The terminal box on top of our servo motor needs a cover that an electrician can take off and refit with an ordinary spanner. z = 0 is the box's rim, with z upward.

The rim is 147 x 132 mm with its corners cut by 9 mm. Four M6 threads stand at the corners of a 128 x 114 mm rectangle about its centre. A 2 mm rubber gasket lies in a recess 1.6 mm deep in the rim. The room inside the box starts about 5 mm in from the rim's edge, and the screws stand outside that room. Everything in it ends at least 9 mm below z = 0.

The cover must squeeze the gasket evenly for IP65 and stand knocks and hose-down. It may rise to z = 25, screw heads included. We need 800 a year.

A flat plate would seal, but a shallow pan is stiffer between the screws for the same metal. A356 in a gravity die gives that shape with good surfaces at 800 a year, and only the sealing face, screw holes and screw seats need machining.

The outline matches the rim. The panel rises to 12.5 mm with bevelled edges, and is hollowed underneath to a 3.5 mm roof. A flat land, 6.5 mm wide along the sides, stays round the hollow and presses on the gasket until metal meets metal.

At each corner a scallop drops to 4.5 mm, spot faced to 4 mm, for a hexagon-headed M6 screw and its lock washer. The heads end at 9.6 mm, below the panel's top, so knocks land on the panel. The scallops are open to the outside and leave room for a spanner. Their walls lean by 12 degrees, so the casting leaves the die freely.

The part in build123d (millimetres):

```python
"""Lid."""

import math
from build123d import *

DRAFT = 1.5
CAST_R, DIE_R = 3, 1.5
CLEAR = {3: 3.4, 5: 5.5, 6: 6.6, 8: 9}  # ISO 273 medium
SPOT_DEEP = 0.5
RIM_L = 147
RIM_W = 132
RIM_CUT = 9
LID_SCREWS = [(x, y) for x in (-64, 64) for y in (-57, 57)]
FLOOR_SPOT = 12
LID_H, LID_EDGE_H, LID_BEVEL, LID_SEAT, LID_SCALLOP_R, LID_SCALLOP_DRAFT = 12.5, 5.5, 3.5, 4.5, 10, 12
LID_STEP = 1
LID_WALL = 3.5


def lean(height, degrees=DRAFT):
    """How far a drafted wall leans over that height."""
    return height * math.tan(math.radians(degrees))


def cut_rectangle(length, width, cut):
    """A rectangle with its corners cut at 45 degrees."""
    with BuildSketch() as outline:
        Rectangle(length, width)
        chamfer(outline.vertices(), cut)
    return outline.sketch


def lid_body():
    """The lid as cast: a rim, and a bevelled panel with a scallop for each screw."""
    with BuildPart() as lid:
        extrude(cut_rectangle(RIM_L, RIM_W, RIM_CUT), amount=LID_SEAT, taper=DRAFT)
        with BuildPart() as panel:
            with BuildSketch(Plane.XY.offset(LID_SEAT)):
                Rectangle(RIM_L - 2 * LID_STEP, RIM_W - 2 * LID_STEP)
            extrude(amount=LID_H - LID_SEAT, taper=DRAFT)
            chamfer(panel.faces().sort_by(Axis.Z)[-1].edges(), LID_BEVEL, LID_H - LID_EDGE_H, reference=panel.faces().sort_by(Axis.Z)[-1])
            with BuildSketch(Plane.XY.offset(LID_H)):
                for x, y in LID_SCREWS:
                    with Locations((x + math.copysign(LID_SCALLOP_R, x), y + math.copysign(LID_SCALLOP_R, y))):
                        r = LID_SCALLOP_R + lean(LID_H - LID_SEAT, LID_SCALLOP_DRAFT)
                        RectangleRounded(2 * (LID_SCALLOP_R + r), 2 * (LID_SCALLOP_R + r), r)
            extrude(amount=LID_SEAT - LID_H, taper=LID_SCALLOP_DRAFT, mode=Mode.SUBTRACT)
        # the hollow underneath
        with BuildPart(mode=Mode.SUBTRACT) as room:
            with BuildSketch() as hollow:
                inset = 2 * (LID_WALL + LID_STEP + 2)
                Rectangle(RIM_L - inset, RIM_W - inset)
                with Locations(*LID_SCREWS):
                    Circle(LID_SCALLOP_R + LID_WALL, mode=Mode.SUBTRACT)
                fillet(hollow.vertices(), CAST_R)
            extrude(amount=LID_H - LID_WALL, taper=LID_SCALLOP_DRAFT)
            fillet(room.faces().sort_by(Axis.Z)[-1].edges(), DIE_R)
    return lid.part


with BuildPart() as lid:
    add(lid_body())
    with Locations(*[(x, y, LID_SEAT) for x, y in LID_SCREWS]):
        CounterBoreHole(CLEAR[6] / 2, FLOOR_SPOT / 2, SPOT_DEEP)

result = lid.part
```
